Crates on a trolley's upper rack slide back when the train starts. A backstop at the rear catches them. Datum: the top of the steel shelf it stands on, and the foot of its front face.

- Fix to the shelf with two M5 screws, 140 mm apart and 13 mm behind the front face. The shelf runs on 60 mm behind it.
- Catch a crate's end wall up to at least 100 mm above the shelf, with 100 N at the top.
- Carry a glued plastic panel, 204 mm wide and 106 mm high, on a flat front.
- Stay within the rack's inside width of 404 mm.
- Offer no raw edge to a hand reaching round it.
- Damp air and frequent wiping.
- 120 a year.

With only 100 N to hold, thin sheet is enough if it is folded. The backstop is one laser-cut blank of 1.9 mm S235, bent, tumbled and powder coated.

The face is 224 mm wide, 10 mm more than the panel on each side, and 126 mm high. It leans 12° toward the crates, so they meet it near the top. The weakest place is the foot at its two screw holes, where 197 mm of width remain: 100 x 123 / 118.5 = 104 MPa.

Two cheeks are folded back from the face and stiffen it above the foot. They are 36 mm deep below and taper to 14 mm at the top, which also takes the corner out of a hand's way. The foot runs 44 mm back and has 5.5 mm holes for the screws.

CAD program (build123d, mm):

```python
"""Backstop."""

import math
from functools import cache
from build123d import *

SKIN = 1.9
SHEET = 3.04
WALL = 4.76
PLATE = 7.94
BEND = {SKIN: 2, SHEET: 3.2, WALL: 6, PLATE: 10}  # inside bend radius of each gauge
CLEAR = {3: 3.4, 4: 4.5, 5: 5.5, 6: 6.6, 8: 9, 10: 11, 12: 13.5}  # clearance holes
UP = (0, 0, 1)
RIGHT = (1, 0, 0)
LOW = (Align.CENTER, Align.CENTER, Align.MIN)


def sin(degrees):
    return math.sin(math.radians(degrees))


def cos(degrees):
    return math.cos(math.radians(degrees))


def tan(degrees):
    return math.tan(math.radians(degrees))


def level(spots, z):
    return [(x, y, z) for x, y in spots]


BACKSTOP_W = 224
BACKSTOP_H = 126
BACKSTOP_LEAN = 12
BACKSTOP_SCREWS = [(-70, 13), (70, 13)]
WING_DEEP, WING_TOP, WING_KNEE = 36, 14, 40  # its cheeks taper toward the top


def toward(point, way):
    """A place whose z axis points that way."""
    return Location(Plane(tuple(point), z_dir=tuple(way)))


def outline(*corners):
    """The face within corners (x, y) or (x, y, radius)."""
    points, ends, edges = [Vector(c[0], c[1]) for c in corners], [], []
    for k, (corner, p) in enumerate(zip(corners, points)):
        radius = corner[2] if len(corner) > 2 else 0
        a, b = (points[k - 1] - p).normalized(), (points[(k + 1) % len(points)] - p).normalized()
        half = a.get_angle(b) / 2
        reach = radius / tan(half)
        ends.append((p + a * reach, p + (a + b).normalized() * (radius / sin(half) - radius) if radius else None, p + b * reach))
    for (start, middle, end), following in zip(ends, ends[1:] + ends[:1]):
        if middle is not None:
            edges.append(Edge.make_three_point_arc(start, middle, end))
        if (following[0] - end).length > 1e-6:
            edges.append(Edge.make_line(end, following[0]))
    return Face(Wire(edges))


def behind(corners, t):
    """The corners of the line that runs t to the left of the given one."""
    points = [Vector(c[0], c[1]) for c in corners]
    left = [Vector(0, 0, 1).cross(b - a).normalized() for a, b in zip(points, points[1:])]
    shifted = [p + (m + n) * (t / (1 + m.dot(n))) for p, m, n in zip(points, left[:1] + left, left + left[-1:])]
    return [(p.X, p.Y) for p in shifted]


def folded(t, *corners):
    """Section of a bent sheet that lies left of the corners (x, y) or (x, y, inside radius)."""
    near, far = [c[:2] for c in corners], behind(corners, t)
    for k in range(1, len(corners) - 1):
        a, b, c = (Vector(*p[:2]) for p in corners[k - 1:k + 2])
        radius, left = corners[k][2] if len(corners[k]) > 2 else BEND[t], (b - a).cross(c - b).Z > 0
        near[k], far[k] = (*near[k], radius + t * left), (*far[k], radius + t * (not left))
    return outline(*near, *far[::-1])


def holes(d, spots, way, depth):
    with Locations(*[toward(spot, way) for spot in spots]):
        Cylinder(d / 2, depth, align=LOW, mode=Mode.SUBTRACT)


@cache
def make_backstop():
    half, lean = BACKSTOP_W / 2, Vector(0, -sin(BACKSTOP_LEAN), cos(BACKSTOP_LEAN))
    with BuildPart() as stop:
        with BuildSketch(Plane.YZ):  # face and foot
            add(folded(SKIN, (lean.Y * BACKSTOP_H, lean.Z * BACKSTOP_H), (0, 0), (44, 0)))
        extrude(amount=half - 8, both=True)
        with BuildSketch(Plane(lean * 14, RIGHT, lean)):  # cheeks, folded back
            add(folded(SKIN, (-half, WING_DEEP), (-half, 0), (half, 0), (half, WING_DEEP)))
        extrude(amount=BACKSTOP_H - 14)
        with BuildSketch(Plane((0, 0, 0), lean.cross(Vector(RIGHT)), RIGHT)):
            add(outline((WING_DEEP, WING_KNEE), (WING_DEEP, BACKSTOP_H), (WING_TOP, BACKSTOP_H)))
        extrude(amount=half, both=True, mode=Mode.SUBTRACT)
        holes(CLEAR[5], level(BACKSTOP_SCREWS, 0), UP, SKIN)
    return stop.part


result = make_backstop()
```
